Subject: left control surface of a tailless foam drone, 25 degrees up and down.

Datum: the hinge line at the top surface, x aft, s outboard from the wing root. The wing ends 0.4 mm ahead of it in a face 12.5 mm high at the root and 10.5 at the tip. Measured from a square to the control surface's top, this face slopes forward 10 degrees toward the bottom. Inboard, a driving fitting with a 35 mm chord ends in a flat face at s 30. From it comes a 4 mm carbon tube, 340 mm long from s 4, at x 9.5 and 5.8 mm below the top. Outboard, the wing's edge starts at s 393 and slants outward 33 degrees. Measured along the span, its face also leans outward 16 degrees from the top down, to make room for the lowered control surface.

Three hinge films, 24 x 19 x 0.19 mm and turned 30 degrees in plan, sit at s 47, 205 and 368. I need at least 190 cm² of area. Peak drive torque is 0.4 N m. Keep it light; we build 1,500 a year.

At 150 g a litre a solid moulding of this size weighs little over 20 g, so I leave the elevon solid and avoid a second piece. It is 11 to 12 mm thick at the nose and just over 3 at the trailing edge.

The chord starts at 35 mm to meet the driving fitting, grows to 61 at s 115 and ends near 57. That gives about 215 cm².

The nose starts 0.4 mm behind the hinge line and slopes back 14 degrees. With the wing's 10 degrees the faces open by 24, and the 0.8 mm seam gives the rest: 25 degrees down still leaves about 0.6 mm at the bottom. The outer end follows the wing's 33 degree slant with a gap of 0.8 mm along the span. At 25 degrees down this slanted end swings about 3 mm toward the wing at the bottom of the nose. The 16 degree lean of the wing's face gives as much room there, so the gap stays open. The trailing edge swings over 4 mm, but hangs below the wing by then.

Drive comes in at one end only, so the carbon tube lies in a groove in the underside and carries the twist outward. The films sit flush in shallow recesses. In the first 2 mm behind the hinge line these are 0.5 mm deeper, so the film can bend there freely.

CAD program (CadQuery, mm):

```python
"""Left elevon."""

import math
import cadquery as cq

DRAFT = 1
BOND = 0.1
WING_RIBS = 13
RIB_PITCH = 36
SWEEP = 30
EDGE = 3.6  # trailing edge
DIMPLE = (4, 0.3)
DIMPLE_EDGE = 14
BEVEL = 14
HINGE_GAP = 0.8
ELEVON_ROWS = [(28, 35), (70, 46), (115, 61), (440, 57)]  # s, chord
ELEVON_END, ELEVON_SKEW, ELEVON_THICK = 392, 33, [(0, 12.4), (500, 10.4)]
HINGE_S, FILM = (47, 205, 368), (24, 19, 0.19)
FILM_RELIEF = (4, 0.5)  # width over which the film bends freely, and room under it
HORN_END = 30
TORQUE_ROD, TORQUE_X, TORQUE_Z = (4, 3, 340), 9.5, -5.8


def slope(degrees):
    return math.tan(math.radians(degrees))


def ramp(rows, x):
    i = min(max(sum(r[0] <= x for r in rows), 1), len(rows) - 1)
    (a, p), (b, q) = rows[i - 1], rows[i]
    return p + (q - p) * (x - a) / (b - a)


def dimple(x, y):
    return cq.Workplane("YZ", origin=(x, y, DIMPLE[0] - DIMPLE[1])).sphere(DIMPLE[0])


def film_pocket(depth, grow=0.2):
    return (
        cq.Workplane("XY")
        .box(FILM[0] + 2 * grow, FILM[1] + 2 * grow, depth + 4, centered=(True, True, False))
        .edges("|Z")
        .fillet(1 + grow)
        .translate((0, 0, -depth))
        .rotate((0, 0, 0), (0, 0, 1), SWEEP)
    )


def film_seat(s):
    relief = film_pocket(FILM[2] + FILM_RELIEF[1]).intersect(
        cq.Workplane("XY").box(FILM_RELIEF[0], 2 * FILM[0], 10)
    )
    return film_pocket(FILM[2]).union(relief).translate((0, s, 0))


def elevon_section(s, chord):
    nose, thick = HINGE_GAP / 2, ramp(ELEVON_THICK, s)
    corners = [(nose, 0), (chord, 0), (chord - 0.4, -EDGE + 0.4), (nose + thick * slope(BEVEL), -thick)]
    return cq.Wire.makePolygon([cq.Vector(x, s, z) for x, z in corners], close=True)


def elevon_groove():
    """A round-bottomed groove for the torque rod, open downward, with draft."""
    r, reach = (TORQUE_ROD[0] + BOND) / 2, 10
    mouth = r + reach * slope(1.5 * DRAFT)
    ends = []
    for y, out in ((0, -1), (TORQUE_ROD[2] + 4.5, 1)):
        plane = cq.Plane(
            origin=(TORQUE_X, y, TORQUE_Z), xDir=(1, 0, 0), normal=(0, -1, -out * slope(2 * DRAFT))
        )
        ends.append(
            cq.Workplane(plane)
            .moveTo(-r, 0)
            .threePointArc((0, r), (r, 0))
            .lineTo(mouth, -reach)
            .lineTo(-mouth, -reach)
            .close()
            .val()
        )
    return cq.Workplane(obj=cq.Solid.makeLoft(ends, True))


def make_right_elevon():
    elevon = cq.Workplane(obj=cq.Solid.makeLoft([elevon_section(*row) for row in ELEVON_ROWS], True))
    ends = [
        (-10, HORN_END),
        (80, HORN_END),
        (80, ELEVON_END + 80 * slope(ELEVON_SKEW)),
        (-10, ELEVON_END - 10 * slope(ELEVON_SKEW)),
    ]
    elevon = elevon.intersect(
        cq.Workplane("XY", origin=(0, 0, 1)).polyline(ends).close().extrude(-21, taper=DRAFT)
    )
    for s in HINGE_S:
        elevon = elevon.cut(film_seat(s))
    for k in range(2, WING_RIBS - 1):
        s = k * RIB_PITCH
        elevon = elevon.cut(dimple(ramp(ELEVON_ROWS, s) - DIMPLE_EDGE, s))
    return elevon.cut(elevon_groove())


result = make_right_elevon().mirror("XZ")
```
